- Two of these set how far a wafer cassette slides into its rotor.
- Datum: the front face of the rotor's end plate, which is 6 mm thick here.
- The cassette's flat end bar is 24 mm high and, with the side walls that it joins, 210 mm wide. The stops meet it at mid-height, 97 mm to each side of the rotor's axis.
- Bolt heads stand 10 mm high on the plate, and the cassette must stay clear of them.
- The rotor turns at up to 2,000 rpm in deionized water and warm nitrogen.
- Load: a hand's push of 100 N, shared by two.
- No sharp edge may mark the plastic cassette; 240 a year.

A round stud is the simplest stop to turn and to electropolish. It is 316L, as suits clean water, and is welded to the rotor.

- The head stands 11 mm off the plate, so the cassette clears the bolt heads by 1 mm.
- At 14 mm diameter with a 1 mm chamfer, it touches the cassette on a 12 mm circle. Half the push over 113 mm² is 0.4 MPa, which plastic bears easily.
- A 7.9 mm spigot passes through the plate and ends flush with its rear face. It can be welded there, away from the wafers.
- At 2,000 rpm the 16 g stop pulls outward with 0.016 × 4,260 = 68 N, which the spigot takes in shear.

CAD program (CadQuery, mm):

```python
"""Cassette stop."""

import cadquery as cq

ROTOR_WEB = 6
STOP_LENGTH = 11


def half_section(points):
    """The section of a turned piece, as (radius, depth below its face)."""
    return cq.Workplane("XZ").polyline([(r, -depth) for r, depth in points]).close()


STOP_SPIGOT_D = 8
STOP_HEAD = [(6, -STOP_LENGTH), (7, 1 - STOP_LENGTH), (7, 0)]
STOP_SPIGOT = [(STOP_SPIGOT_D / 2 - 0.05, 0), (STOP_SPIGOT_D / 2 - 0.05, ROTOR_WEB)]

stop = half_section(
    [(0, -STOP_LENGTH), *STOP_HEAD, *STOP_SPIGOT, (0, ROTOR_WEB)]
).revolve(360, (0, 0, 0), (0, 1, 0))

result = stop
```
